A 400 W servo motor inside a robot's elbow drives a toothed belt. Design what holds it.

Take the motor's axis and flange face as datum. The flange is 60 mm square and 7 mm thick, with a 50 mm pilot 3 mm long and four M5 × 12 screws on a 70 mm circle, put in from the motor's side. The housing offers one flat ledge, parallel to the axis and 50 mm to its side. It has two M6 threads, 26 and 51 mm behind the flange face and 47 mm from the axis toward the driven pulley. Behind them, 61.1 mm from the flange face, the ledge ends at a wall that stands up to the lid. A lid lies 20 mm outside the ledge's face.

On the ledge's side the motor's plugs begin 71 mm behind the flange and must stay free. The belt pulls with up to 300 N toward the driven pulley, and it is tensioned by moving the motor 3 mm either way. The room is dry. 400 a year.

Two flat faces at right angles have to be joined, so one folded sheet does it: 5 mm S235, cut by laser and bent once, then zinc-plated.

The upright is 62 mm wide, with a 50.3 mm hole for the pilot. Its four M5 threads use the whole 5 mm, which is what a 12 mm screw leaves beyond the 7 mm flange. The foot runs 60 mm back and so ends before the plugs, and 1.1 mm before the ledge's wall. The fold doesn't matter here, as the slots that place the foot are cut in the same flat as its end. But that cut and the ledge's threads can together be about 0.3 mm off, and the screws' play lets the foot sit another 0.3 mm back. A foot of 61 mm would end only 0.1 mm before the wall, and some brackets would foul it unless they were pushed forward in that play. An ear on it reaches 58 mm to the side, over the ledge.

Two slots, 12.6 × 6.6 mm, run along the belt's pull and give the ±3 mm. The pull acts about 52 mm from the foot's middle plane, so the ear bends with 16 N m. At the slots 30 mm of its 43 mm width is left: 16,000 / (30 × 5² / 6) ≈ 130 MPa, little over half the yield strength. Foot and M6 heads stay inside the 20 mm under the lid.

The model, in FreeCAD:

```python
"""Motor bracket."""

import math
import FreeCAD as App
import Part
from FreeCAD import Vector

CLEAR = {3: 3.4, 4: 4.5, 5: 5.5, 6: 6.6, 8: 9, 10: 11, 12: 13.5, 16: 18}

# the elbow's 400 W motor
SERVO_PILOT = 50
SERVO_SCREWS_D, SERVO_SCREWS_COUNT, SERVO_SCREWS_M, SERVO_SCREWS_PHASE = 70, 4, 5, 45
LEDGE_FACE = -50
PLATE_THICK = 5
SLOT = 6
BRACKET_WIDE, BRACKET_FOOT, BRACKET_EAR, BRACKET_SCREWS = 62, 60, (-17, 58, 10), [(-26, 47), (-51, 47)]  # the foot ends 1.1 before the ledge's wall


def polar(radius, angle, centre=(0, 0)):
    return centre[0] + radius * math.cos(math.radians(angle)), centre[1] + radius * math.sin(math.radians(angle))


def slot(x, y, z, long, wide, high):
    """An upright slot cutter, long in y, that stands on z."""
    r, h = wide / 2, (long - wide) / 2
    wire = Part.Wire([
        Part.LineSegment(Vector(x + r, y - h, z), Vector(x + r, y + h, z)).toShape(),
        Part.Arc(Vector(x + r, y + h, z), Vector(x, y + h + r, z), Vector(x - r, y + h, z)).toShape(),
        Part.LineSegment(Vector(x - r, y + h, z), Vector(x - r, y - h, z)).toShape(),
        Part.Arc(Vector(x - r, y - h, z), Vector(x, y - h - r, z), Vector(x + r, y - h, z)).toShape(),
    ])
    return Part.Face(wire).extrude(Vector(0, 0, high))


MOTOR_HOLE = SERVO_PILOT + 0.3

t, half, foot = PLATE_THICK, BRACKET_WIDE / 2, LEDGE_FACE


def at(x, z):
    return Vector(x, -half, z)


# The bent plate, with both bend radii about one centre
bend = (-t, foot + t)
profile = Part.Wire([
    Part.LineSegment(at(0, half), at(t, half)).toShape(),
    Part.LineSegment(at(t, half), at(t, foot + t)).toShape(),
    Part.Arc(at(t, foot + t), at(*polar(2 * t, -45, bend)), at(-t, foot - t)).toShape(),
    Part.LineSegment(at(-t, foot - t), at(-BRACKET_FOOT, foot - t)).toShape(),
    Part.LineSegment(at(-BRACKET_FOOT, foot - t), at(-BRACKET_FOOT, foot)).toShape(),
    Part.LineSegment(at(-BRACKET_FOOT, foot), at(-t, foot)).toShape(),
    Part.Arc(at(-t, foot), at(*polar(t, -45, bend)), at(0, foot + t)).toShape(),
    Part.LineSegment(at(0, foot + t), at(0, half)).toShape(),
])
bracket = Part.Face(profile).extrude(Vector(0, BRACKET_WIDE, 0))

# The ear, with its two far corners rounded
ear_x, ear_y, ear_r = BRACKET_EAR
ear = Part.makeBox(BRACKET_FOOT + ear_x, ear_y, t, Vector(-BRACKET_FOOT, 0, foot - t))
corners = [e for e in ear.Edges if e.BoundBox.ZLength > t / 2 and abs(e.CenterOfMass.y - ear_y) < 1e-3]
ear = ear.makeFillet(ear_r, corners)
bracket = bracket.fuse(ear).removeSplitter()

cutters = [slot(x, y, foot - t - 1, CLEAR[6] + SLOT, CLEAR[6], t + 2) for x, y in BRACKET_SCREWS]
cutters.append(Part.makeCylinder(MOTOR_HOLE / 2, t + 2, Vector(-1, 0, 0), Vector(1, 0, 0)))

# Motor screws
for k in range(SERVO_SCREWS_COUNT):
    y, z = polar(SERVO_SCREWS_D / 2, SERVO_SCREWS_PHASE + 360 * k / SERVO_SCREWS_COUNT)
    cutters.append(Part.makeCylinder(SERVO_SCREWS_M / 2, t + 2, Vector(-1, y, z), Vector(1, 0, 0)))

result = bracket.cut(cutters).removeSplitter()
Part.show(result)
```
